Above a turning hollow spindle we need a fixed support for two bought units: a slip ring on the spindle's axis, and an encoder's read head beside it. The datum is the spindle's axis at the top face of the plate below.

The plate has 4 mm dowels at x ±61, standing 5 mm high, and M4 threads at x ±61, y ±10. The spindle ends 40.5 mm up. The encoder's ring, 47 mm across, lies between 29 and 37 mm up. The read head is 17 mm tall and hangs with its lower end at 29 mm; its two M3 screws are at x 30, y ±7, in 3.4 mm holes. It must keep 0.5 mm from the ring. The slip ring has M3 screws at x ±17, and its 12.5 mm sleeve is lowered into the spindle from above.

A worm drive begins 21 mm from the axis on one long side. The units weigh under 50 g. It is dry inside the housing. 100 a year.

The load is negligible; position is what counts, above all the read head's 0.5 mm gap. A hat of 3 mm 5052 sheet, laser-cut with four bends, spans the spindle and is thick enough for M3 threads.

The underside of its top is 46 mm up: 29 mm plus the read head's 17. That also clears the spindle's end by 5.5 mm. It is 36 mm wide, which leaves 3 mm to the worm drive, and 86 mm between its legs.

Four bends scatter the distance between the feet. So only the foot on the read head's side has a reamed hole, 4.02 mm, and the gap is set from there. The read head's own holes let it shift by 0.2 mm each way, so a gauge on the reamed hole holds its inner face 37 mm from that hole's middle (61 − 23.5 − 0.5) while its screws are tightened. The other foot has a slot, 6 × 4.2 mm, along the span. The reamed hole, the threads and the four 4.8 mm screw holes are made after bending, in one jig that picks up the slot: four bends can scatter the feet by more than the 0.4 mm that the screws have each way. The 15 mm hole in the top lets the sleeve through.

CAD program (build123d, mm):

```python
"""Slip ring bridge. A hat over the spindle, along x, on two dowels: the slip ring stands on it and the encoder's reader hangs under it."""

import math
from functools import cache
from build123d import *

CREASE_Z = 183
DECK_T = 5  # the thickness of the plate below, whose underside is at CREASE_Z
DOWEL_D = 4
DOWEL_PLAY = 0.02
WORM_Z = 16
WHEEL_FACE = 10
WHEEL_HUB = 8
READER_R = 30
READER_H = 17
READER_PITCH = 14
DRIVE_Z = CREASE_Z + DECK_T  # the drive plate's top face
PAN_WHEEL_Z = DRIVE_Z + WORM_Z
PAN_RING_Z = PAN_WHEEL_Z + WHEEL_FACE / 2 + WHEEL_HUB
BRIDGE_Z, BRIDGE_T, BRIDGE_LEG, BRIDGE_SCREW = PAN_RING_Z + READER_H, 3, 46, 61
BRIDGE_SLOT = (6, 4.2)  # for its second dowel; laser-cut, and long enough for what four bends scatter
SLIP_EARS = 17
CLEAR = {2.5: 2.9, 3: 3.4, 4: 4.5, 5: 5.5, 6: 6.6, 8: 9}


def four(a, b):
    return [(-a, -b), (a, -b), (a, b), (-a, b)]


def around(items):
    return list(zip(items, [*items[1:], items[0]]))


def cut(tool, *places):
    """Takes the tool out of the piece in hand at each place."""
    for place in places:
        add((place if isinstance(place, Location) else Pos(*place)) * tool, mode=Mode.SUBTRACT)


@cache
def drilled(d, depth):
    """A plain hole along -z."""
    return Solid.make_cylinder(d / 2, depth, Plane.XY.offset(-depth))


@cache
def slotted(length, width, depth):
    """A slot along x, sunk along -z."""
    with BuildPart() as slot:
        with BuildSketch():
            SlotOverall(length, width)
        extrude(amount=-depth)
    return slot.part


def folded(t, outward, *facets, inside=1):
    """Sheet of thickness t, bent at an inside radius of so many thicknesses, behind a set of flat facets.

    The first facet is the base and looks outward; each further one begins with the edge at which it is bent from an
    earlier one. A fourth number at a corner holds the edge that starts there back by so much, for a seam.
    """
    loops = [[Vector(tuple(c)[:3]) for c in facet] for facet in facets]
    back = [[tuple(c)[3] if len(tuple(c)) > 3 else 0 for c in facet] for facet in facets]
    winding = [sum((a.cross(b) for a, b in around(loop)), Vector()).normalized() for loop in loops]
    inward = [[n.cross(b - a).normalized() for a, b in around(loop)] for n, loop in zip(winding, loops)]
    normal, bends = [winding[0] * math.copysign(1, winding[0].dot(Vector(outward)))], []
    for k, loop in enumerate(loops[1:], 1):
        middle = (loop[0] + loop[1]) / 2
        p, i = next((p, i) for p in range(k) for i, (a, b) in enumerate(around(loops[p])) if (middle - a).length + (middle - b).length < (b - a).length + 1e-6)
        straight, bent = -inward[p][i], inward[k][0]
        angle, about, convex = straight.get_angle(bent), straight.cross(bent).normalized(), bent.dot(normal[p]) < 0
        normal.append(normal[p].rotate(Axis((0, 0, 0), about), angle))
        back[p][i] = back[k][0] = (inside + convex) * t * math.tan(math.radians(angle / 2))
        bends.append((p, i, k, angle, about, -(inside + 1) * t if convex else inside * t))
    flats = []
    for loop, ways, steps in zip(loops, inward, back):
        lean = [ways[j - 1].dot(ways[j]) for j in range(len(loop))]
        flats.append([loop[j] + (ways[j - 1] * (steps[j - 1] - c * steps[j]) + ways[j] * (steps[j] - c * steps[j - 1])) / (1 - c * c) for j, c in enumerate(lean)])
    with BuildPart() as sheet:
        for corners, n in zip(flats, normal):
            extrude(Face(Wire.make_polygon(corners)), amount=t, dir=-n)
        for p, i, k, angle, about, centre in bends:
            a, b = around(flats[p])[i]
            way, count = (b - a).normalized(), len(flats[p])
            relief = [t / 2 * any(q[:2] == (p, j % count) for q in bends) for j in (i - 1, i + 1)]  # where two bends meet
            low, high = sorted((c - a).dot(way) for c in flats[k][:2])
            a, b = a + way * max(low, relief[0]), a + way * min(high, (b - a).length - relief[1])
            revolve(Face(Wire.make_polygon([a, b, b - normal[p] * t, a - normal[p] * t])), Axis(a + normal[p] * centre, about), angle)
    return sheet.part


def strip(t, outward, width, *line, far=None, inside=1):
    """A bracket of one width along y, bent along a line of (x, z) corners; its first run is the base, and far ends a leg on that run's other end."""
    runs = [*zip(line, line[1:]), *([(line[0], far)] if far else [])]
    return folded(t, outward, *[[(a[0], -width / 2, a[1]), (a[0], width / 2, a[1]), (b[0], width / 2, b[1]), (b[0], -width / 2, b[1])] for a, b in runs], inside=inside)


DOWEL_HOLE = DOWEL_D + DOWEL_PLAY
BRIDGE_SCREWS = four(10, BRIDGE_SCREW)

top, foot = BRIDGE_Z - DRIVE_Z, BRIDGE_SCREW + 7
with BuildPart() as bridge:
    add(strip(BRIDGE_T, (0, 0, -1), 36, (-foot, 0), (3 - BRIDGE_LEG, 0), (3 - BRIDGE_LEG, top), (BRIDGE_LEG - 3, top), (BRIDGE_LEG - 3, 0), (foot, 0)))
    cut(drilled(CLEAR[4] + 0.3, BRIDGE_T), *[(y, x, BRIDGE_T) for x, y in BRIDGE_SCREWS])
    cut(drilled(DOWEL_HOLE, BRIDGE_T), (BRIDGE_SCREW, 0, BRIDGE_T))  # on the reader's side: it sets the air gap
    cut(slotted(*BRIDGE_SLOT, BRIDGE_T), (-BRIDGE_SCREW, 0, BRIDGE_T))
    cut(drilled(15, BRIDGE_T), (0, 0, top + BRIDGE_T))
    cut(drilled(3, BRIDGE_T), *[(x, y, top + BRIDGE_T) for s in (-1, 1) for x, y in ((s * SLIP_EARS, 0), (READER_R, s * READER_PITCH / 2))])

result = bridge.part
```
